This part closes the front of an underwater vehicle's side pod and carries a 20 W halogen lamp at 15.3 bar; 600 are needed a year. Measured aft from the face on which the lamp's dome sits, the pod tube (46 mm bore, 52 mm outside) begins at 8.5 mm; a reflector with an M22 x 1 foot 5.5 mm long has its shoulder at 13 mm and widens forward from 24 mm at the face to 36 mm at 8.5 mm ahead; and the filament, 13 mm in front of an 8 mm thick, 17 mm wide socket with two M2 screws 12 mm apart, must lie level with the face. The dome has a 41.5 mm inner bore to seal in and a 50.6 mm flange, its retainer bears on this part outside 50.9 mm, two 4 mm rods pass 31 mm from the axis, the lamp's leads leave aft in a grommet for a 7 mm hole in a 4.5 mm wall, and the pod is free to 40 mm behind the face.

Everything here is round and shares one axis, so the housing is turned from aluminium bar, which also leads the lamp's heat to the water. Only the socket's screw holes are made on the mill. Hard anodising protects it.

The socket's floor lies 8 + 13 = 21 mm behind the face, which puts the filament level with it. A 26 mm boss reaches back round the socket and leaves 2 mm outside the M22 thread. The 36 mm well clears the reflector's flare.

A 41.3 mm spigot in front seals inside the dome, and a 45.9 mm one behind seals in the pod, each with an O-ring groove. The wall is thinnest under the front groove, 1.35 mm, where the sea causes 1.53 × 38.7 / (2 × 1.35) = 22 MPa. Between the spigots a 54 mm flange rests on the pod's end and gives the retainer its seat. It stays 2 mm clear of the rods.

The part in FreeCAD (millimetres):

```python
"""Lamp housing. z runs aft from the dome's seat."""

import FreeCAD as App
import Part
from FreeCAD import Vector

GROOVE_DEEP = 1.4
GROOVE_WIDE = 2.5
SPIGOT_PLAY = 0.1
FINE = 1  # pitch of the fine threads
POD_BORE = 46
POD_Y = (21, 115)
LAMP_SEAT_Y = 12.5  # the dome's flange and the retainer meet the housing here
LAMP_SEAL_BORE = 41.5  # the dome's neck seals radially on a spigot, however far the retainer bows between its two rods
LAMP_SPIGOT_L = 6.5
LAMP_SPIGOT_PLAY = 0.2  # for a moulded bore
LAMP_GROOVE_AT = 2.5
LAMP_HOUSING_D = 54
LAMP_HOUSING_L = 17.5
LAMP_WELL_D = 36
LAMP_WELL_DEEP = 13
LAMP_BOSS_D = 26
LAMP_FLOOR_T = 4.5
LAMP_LEAD_HOLE = 7
SOCKET_T = 8
SOCKET_SCREW_R = 6
FILAMENT_AT = 13  # above the socket
SOCKET_DEEP = SOCKET_T + FILAMENT_AT  # the filament lies level with the dome's seat, at the reflector's focus
REFLECTOR_THREAD = 22


def half_section(*corners):
    """The half section of a turned piece, from corners (diameter, z) or (diameter, z, chamfer)."""
    plain = [Vector(c[0] / 2, 0, c[1]) for c in corners]
    points = []
    for k, (corner, here) in enumerate(zip(corners, plain)):
        beside = (plain[k - 1], plain[(k + 1) % len(plain)])
        points += [here + (other - here).normalize() * corner[2] for other in beside] if len(corner) == 3 else [here]
    return Part.Face(Part.makePolygon(points + points[:1]))


def groove_root(bore):
    return bore - 2 * GROOVE_DEEP


def spigot_groove(bore, z, play=SPIGOT_PLAY):
    """The corners of an O-ring groove in a spigot, from z upward."""
    land, root = bore - play, groove_root(bore)
    return (land, z), (root, z), (root, z + GROOVE_WIDE), (land, z + GROOVE_WIDE)


flange, back, spigot = POD_Y[0] - LAMP_SEAT_Y, SOCKET_DEEP + LAMP_FLOOR_T, LAMP_SEAL_BORE - LAMP_SPIGOT_PLAY
core, thread_end = REFLECTOR_THREAD - FINE, SOCKET_DEEP - 1.5
section = half_section((LAMP_WELL_D, -LAMP_SPIGOT_L, 0.3), (spigot, -LAMP_SPIGOT_L, 0.5), *spigot_groove(LAMP_SEAL_BORE, -LAMP_GROOVE_AT - GROOVE_WIDE, LAMP_SPIGOT_PLAY), (spigot, 0),
                       (LAMP_HOUSING_D, 0, 0.3), (LAMP_HOUSING_D, flange, 0.6), (POD_BORE - SPIGOT_PLAY, flange), *spigot_groove(POD_BORE, flange + 3.5), (POD_BORE - SPIGOT_PLAY, LAMP_HOUSING_L, 0.8),
                       (LAMP_BOSS_D, LAMP_HOUSING_L), (LAMP_BOSS_D, back, 2), (LAMP_LEAD_HOLE, back), (LAMP_LEAD_HOLE, SOCKET_DEEP), (core, SOCKET_DEEP), (core, thread_end),
                       (REFLECTOR_THREAD, thread_end), (REFLECTOR_THREAD, LAMP_WELL_DEEP), (LAMP_WELL_D, LAMP_WELL_DEEP))
housing = section.revolve(Vector(0, 0, 0), Vector(0, 0, 1), 360)
for x in (-SOCKET_SCREW_R, SOCKET_SCREW_R):
    housing = housing.cut(Part.makeCylinder(1, LAMP_FLOOR_T + 2, Vector(x, 0, SOCKET_DEEP - 1)))

result = housing
Part.show(result)
```
